We need the right-hand side support that hangs a steering motor from a console plate and lets it tilt. Take the pivot bolt, M8, as datum. The support lies flat on the outside of a steel wing. A second M8 bolt sits 88 mm from the pivot, straight towards the console plate when the motor is level, and must swing 20 degrees to the rear. The console plate is 180 mm from the pivot. Its M8 bolts are 3 and 74 mm behind the pivot and 27 mm outboard of the wing, and the installer wants about 10 mm of shift fore and aft. There is 55 mm of room outboard.

Worst load is a 0.92 kN pull at the front console bolt. The unit is indoors or in a trailer that gets hosed. 4,000 a year, but the shape changes with each console, so no dedicated tools.

With no tools allowed, this is laser-cut 4 mm S235, folded once and painted black. An 8.4 mm hole takes the pivot, and an 8.4 mm wide arc slot at 88 mm radius gives the 20 degrees; its ends are the tilt stops.

The top edge folds outward into two toes 39 mm deep, so that the console bolts can be reached beside the motor. An arch cut past the fold separates them. Each toe is 44 mm wide: 0.92 kN at 25 mm from the middle of the wall, over 44 × 4² / 6 = 117 mm³, gives 196 MPa. That is under the 235 MPa yield, with little to spare, so I would not go thinner. Slots of 32 × 9 mm run fore and aft and let the M8 bolts shift 12 mm each way. The plate also has a triangular window and a 10 mm hole.

CAD program (CadQuery, mm):

```python
"""Right cheek."""

from math import acos, atan2, cos, degrees, hypot, radians, sin
import cadquery as cq

PLATE = 4
PLATE_BEND = 4
LOCK_ARM = 88
TILT_RANGE = 20
BOLT_HOLE = 8.4
CHEEK_NOSE, CHEEK_BACK, CHEEK_KNEE, CHEEK_HEIGHT = 19, 96, 91, 180
CHEEK_HOLE, CHEEK_HOLE_AT = 10, (75, 118)
WINDOW = [(14, 18), (52, 68), (14, 68)]
TOE, TOE_WIDTH, ARCH, TOE_SLOT, TOE_SLOT_AT = 39, 44, 16, (32, 9), 27


def polar(radius, angle):
    return radius * cos(radians(angle)), radius * sin(radians(angle))


def cheek_plan(height):
    """The cheek about its pivot, as far as height; x points to the rear, y to the feet."""
    to_knee = degrees(atan2(CHEEK_KNEE, CHEEK_BACK))
    slant = to_knee - degrees(acos(CHEEK_NOSE / hypot(CHEEK_BACK, CHEEK_KNEE)))
    nose = (-CHEEK_NOSE, CHEEK_NOSE * (1 + cos(radians(slant))) / sin(radians(slant)))
    rear, front, arch = CHEEK_BACK - TOE_WIDTH, TOE_WIDTH - CHEEK_NOSE, CHEEK_HEIGHT - ARCH
    plate = (
        cq.Workplane("XY")
        .polyline([nose, (CHEEK_BACK, CHEEK_KNEE), (CHEEK_BACK, height), (rear, height), (rear, arch), (front, arch), (front, height), (-CHEEK_NOSE, height)])
        .close()
        .extrude(TOE)
    )
    plate = plate.edges("|Z").edges("<Y").fillet(CHEEK_NOSE)
    knee_and_arch = cq.selectors.BoxSelector((0, CHEEK_KNEE - 1, 0), (CHEEK_BACK + 1, arch + 1, TOE))
    plate = plate.edges("|Z").edges(knee_and_arch).fillet(5)

    window = cq.Workplane("XY").polyline(WINDOW).close().extrude(TOE).edges("|Z").fillet(5)
    bolt_hole = cq.Workplane("XY").circle(BOLT_HOLE / 2).extrude(TOE)
    cheek_hole = cq.Workplane("XY").center(*CHEEK_HOLE_AT).circle(CHEEK_HOLE / 2).extrude(TOE)
    inner, outer = LOCK_ARM - BOLT_HOLE / 2, LOCK_ARM + BOLT_HOLE / 2
    start, middle, end = 90 - TILT_RANGE, 90 - TILT_RANGE / 2, 90
    swing = (
        cq.Workplane("XY")
        .moveTo(*polar(outer, start))
        .threePointArc(polar(outer, middle), polar(outer, end))
        .tangentArcPoint(polar(inner, end), relative=False)
        .threePointArc(polar(inner, middle), polar(inner, start))
        .tangentArcPoint(polar(outer, start), relative=False)
        .close()
        .extrude(TOE)
    )
    return plate.cut(window).cut(bolt_hole).cut(cheek_hole).cut(swing)


TOES = (TOE_WIDTH / 2 - CHEEK_NOSE, CHEEK_BACK - TOE_WIDTH / 2)


def make_left_cheek():
    """z = 0 lies on the wing, and the feet turn outward, to +z; the mirroring below takes them to -z for the right-hand side."""
    bend = PLATE_BEND + PLATE
    angle = (
        cq.Workplane("YZ")
        .moveTo(-2 * CHEEK_NOSE, 0)
        .lineTo(CHEEK_HEIGHT - bend, 0)
        .tangentArcPoint((CHEEK_HEIGHT, bend), relative=False)
        .lineTo(CHEEK_HEIGHT, TOE)
        .lineTo(CHEEK_HEIGHT - PLATE, TOE)
        .lineTo(CHEEK_HEIGHT - PLATE, bend)
        .tangentArcPoint((CHEEK_HEIGHT - bend, PLATE), relative=False)
        .lineTo(-2 * CHEEK_NOSE, PLATE)
        .close()
        .extrude(2 * CHEEK_BACK, both=True)
    )
    cheek = angle.intersect(cheek_plan(CHEEK_HEIGHT))
    cheek = cheek.edges("|Y").edges(">Z").fillet(6)
    toe_slots = (
        cq.Workplane("XZ", origin=(0, CHEEK_HEIGHT, 0))
        .pushPoints([(x, TOE_SLOT_AT) for x in TOES])
        .slot2D(*TOE_SLOT)
        .extrude(PLATE)
    )
    return cheek.cut(toe_slots)


result = make_left_cheek().mirror("XY")
```
